- Closes the rear of a gripper's air cylinder and stops its piston.
- Datum: the step where the 32 mm bore widens to 34 mm. Plus is rearward.
- Bore: a 30° lead-in, 0.7 mm long, runs forward from the step.
- A retaining ring behind the cap has its front face at +1.55. The cap must move 0.2 mm further in while the ring is fitted.
- Piston, fully back: a nut 26 mm across whose rear face stops at −0.5 and whose flange starts at −3.8; a 31 mm magnet ends at −4.
- An air hole, 1.2 mm wide, enters through the bore wall at −4 and must stay open.
- Seal: O-ring 29.5 × 1.5.
- Loads: 0.7 MPa from inside, 563 N in all; the piston lands with up to 508 N.
- Quantity: 1,500 a year.

The nut stops only 0.5 mm short of the step, so a plain disc would have no length for a seal. The cap is therefore a cup. A hollow 27 mm wide and 3 mm deep takes the nut, and the O-ring sits in the wall around it. The seal costs no extra height.

- The floor is 2.05 mm thick. Even with its edge free to turn, 0.7 MPa bends it at 1.24 × 0.7 × 13.5² / 2.05² = 38 MPa. Under the landed piston I estimate less than 60 MPa. Both are low for 6061-T6.
- The spigot is 31.9 mm in diameter. Its groove, 29.6 mm, squeezes the 1.5 mm cord by 20%.
- The 33.9 mm flange is 1.35 mm thick. Air holds it against the ring, with the required 0.2 mm left at the step.
- The inner rim ends at −3.5, and its 0.3 mm chamfer leaves the air hole open.

The shape is round about one axis, so it is turned from bar.

CAD program (CadQuery, mm):

```python
"""Rear cap. Its z = 0 is the inner rim, 3.5 mm forward of the step in the bore; plus z is rearward."""

import cadquery as cq

JAW_STROKE = 4  # rated
RATIO = 0.8  # of a jaw's travel to the piston's
LOST_TRAVEL = 0.25  # of the piston: takes up the play of keys and guides
STROKE = JAW_STROKE / RATIO + LOST_TRAVEL
EDGE = 0.3  # broken edges and lead-ins
BODY_H = 42
FLOOR = 19.75  # of the cylinder
RECESS_DEPTH = 2.25
CAP_SEAT = 37
BORE_LEAD = 0.7
JAW_PROUD = 3
PISTON_Z = JAW_PROUD + FLOOR + STROKE
PISTON_H = 5
MAGNET_H = 3
MAGNET_PLAY = 0.2
NUT_FLANGE = 3
BOSS_H = 0.3
HUB_H = MAGNET_H + MAGNET_PLAY
NUT_BACK = HUB_H + NUT_FLANGE
NUT_H = NUT_BACK + BOSS_H
NUT_Z = PISTON_Z + PISTON_H
CAP_ROOM_D, CAP_ROOM_H = 27, 3  # takes the nut
CAP_Z = NUT_Z + NUT_H - CAP_ROOM_H
RING_T = 1.2
CAP_H = JAW_PROUD + BODY_H - RECESS_DEPTH - RING_T - CAP_Z
CAP_D, SPIGOT_D, CAP_PLAY = 33.9, 31.9, 0.2  # the play lets the ring enter its groove
CAP_SHOULDER = JAW_PROUD + CAP_SEAT + CAP_PLAY - CAP_Z
GASKET_GROOVE_D, GASKET_GROOVE_W = 29.6, 2
GASKET_Z = CAP_SHOULDER - CAP_PLAY - BORE_LEAD - GASKET_GROOVE_W / 2

flange = (
    cq.Workplane("XY", origin=(0, 0, CAP_SHOULDER))
    .circle(CAP_D / 2)
    .extrude(CAP_H - CAP_SHOULDER)
    .edges("%CIRCLE")
    .chamfer(EDGE)
)
room = cq.Workplane("XY").circle(CAP_ROOM_D / 2).extrude(CAP_ROOM_H)
gasket_groove = (
    cq.Workplane("XY", origin=(0, 0, GASKET_Z - GASKET_GROOVE_W / 2))
    .circle(CAP_D / 2)
    .circle(GASKET_GROOVE_D / 2)
    .extrude(GASKET_GROOVE_W)
)

cap = (
    cq.Workplane("XY")
    .circle(SPIGOT_D / 2)
    .extrude(CAP_SHOULDER)
    .union(flange)
    .cut(room)
    .faces("<Z")
    .edges()
    .chamfer(EDGE)
    .cut(gasket_groove)
)

result = cap
```
